Two steel walls of a robot frame stand 320 mm apart and need a cross member at the front and another at the rear, 120 a year in one design. Measured from mid-length, 25 mm square steel uprights stand on its top face at ±116 mm, and an electronics tray is held down by M6 screws at ±66 mm. The inside cannot be reached once the frame is closed.

The rear position is the harder one. Two 25 mm square rails, level with the member's top and bottom, butt on its rear face at ±116 mm and carry the tail's caster. At a kerb each rail brings 450 N upward and a twist of 83 N m about the member's axis. The robot works outdoors in dry weather.

Twist governs here, so I choose a closed section: square tube 25 × 25 × 1.5 mm in S235, matching the uprights and rails. It is sawn to 320 mm and welded between the walls.

The twist runs only from each rail to the nearer wall. Shear there is 83,000 / (2 × 23.5² × 1.5) = 50 MPa, well inside what S235 takes. By symmetry the middle of the tube carries almost no twist, so the two tray holes at ±66 mm cost little strength.

A 1.5 mm wall holds only one and a half turns of M6 thread. The holes are therefore 9 mm, for blind rivet nuts set from above, and they pass through the top wall alone. Front and rear tubes are identical, which leaves one saw stop and one drilling jig.

CAD program (FreeCAD, mm):

```python
"""Cross tube."""

import FreeCAD as App
import Part
from FreeCAD import Vector

SIDES = (-1, 1)  # left, right
TUBE, TUBE_WALL, TUBE_R = 25, 1.5, 3
CHASSIS_HALF = 160
RIVET_NUT_D = 9
TRAY_SCREW_Y = 66
CROSS_L = 2 * CHASSIS_HALF
length = CROSS_L
holes = [Vector(0, side * TRAY_SCREW_Y, TUBE / 2) for side in SIDES]
hole_d = RIVET_NUT_D
width = TUBE
height = TUBE


def rounded_bar(w, h, r):
    """Bar along Y, centred on the origin, with its long edges rounded."""
    bar = Part.makeBox(w, length, h, Vector(-w / 2, -length / 2, -h / 2))
    long_edges = [e for e in bar.Edges if abs(e.Length - length) < 1e-6]
    return bar.makeFillet(r, long_edges)


outer = rounded_bar(width, height, TUBE_R)
inner = rounded_bar(width - 2 * TUBE_WALL, height - 2 * TUBE_WALL, TUBE_R - TUBE_WALL)
part = outer.cut(inner)
for hole in holes:
    part = part.cut(Part.makeCylinder(hole_d / 2, 2 * TUBE_WALL, hole, Vector(0, 0, -1)))

result = part
Part.show(result)
```
